Tunnel operators want their own colour and fleet number on both flanks of the robot, exchangeable without repainting its 4 mm plastic shell. Measured from the shell's lower rim and from mid-wheelbase, each flank is flat from 322 mm behind to 115 mm ahead and up to about 163 mm high, where the top edge begins to round. The rear wheel arch cuts into it from 165 mm behind at the rim to 189 mm behind at 82 mm high, then runs level to the rear; the surroundings are wet, and 80 panels a year are needed.

I want a large flat sign, in one shape for both sides. The panel is 398 mm long and 140 mm high, with its lower rear corner cut away to follow the wheel arch. It keeps at least 14 mm from the arch and about 10 mm from the rounded top edge.

It is 1.5 mm 5052, laser cut and powder coated in the operator's colour. The shell behind supports it, so it needs no folds. Corners of 10 mm radius hold paint better than sharp ones and don't catch sleeves.

Five 3 mm holes take pressed studs that pass through the shell to nuts inside. The panel is laid in liquid gasket, spread right round each stud, or water would get in through the shell's stud holes, which are 3.8 mm wide and leave 0.4 mm round each stud. I chose a neutral-cure silicone: it spares the plastic and can be cut and peeled off, so the panel stays exchangeable, but each new one needs fresh gasket. The model shows the bare sheet, since the studs are bought and the gasket is spread at assembly. The face stays free of screw heads, and the number can run across it. Since the sheet is flat, turning it over gives the other side; only the studs are pressed in from the opposite face.

The model, in FreeCAD:

```python
"""Side insert."""

import FreeCAD as App
import Part
from FreeCAD import Vector

PLATE_R = 10
INSERT_PLAN, INSERT_T = [(-300, 96), (-176, 96), (-150, 14), (98, 14), (98, 154), (-300, 154)], 1.5
INSERT_STUDS = [(-286, 125), (-100, 140), (84, 140), (84, 28), (-136, 28)]


def make_side_insert():
    """Laid on the shell in liquid gasket, spread right round each stud."""
    outline = Part.makePolygon([Vector(x, y, 0) for x, y in INSERT_PLAN + INSERT_PLAN[:1]])
    plate = Part.Face(outline).extrude(Vector(0, 0, INSERT_T))
    corners = [e for e in plate.Edges if e.BoundBox.ZLength > INSERT_T / 2]
    plate = plate.makeFillet(PLATE_R, corners)
    holes = [Part.makeCylinder(3 / 2, INSERT_T, Vector(x, y, 0)) for x, y in INSERT_STUDS]
    return plate.cut(holes)


result = make_side_insert()
Part.show(result)
```
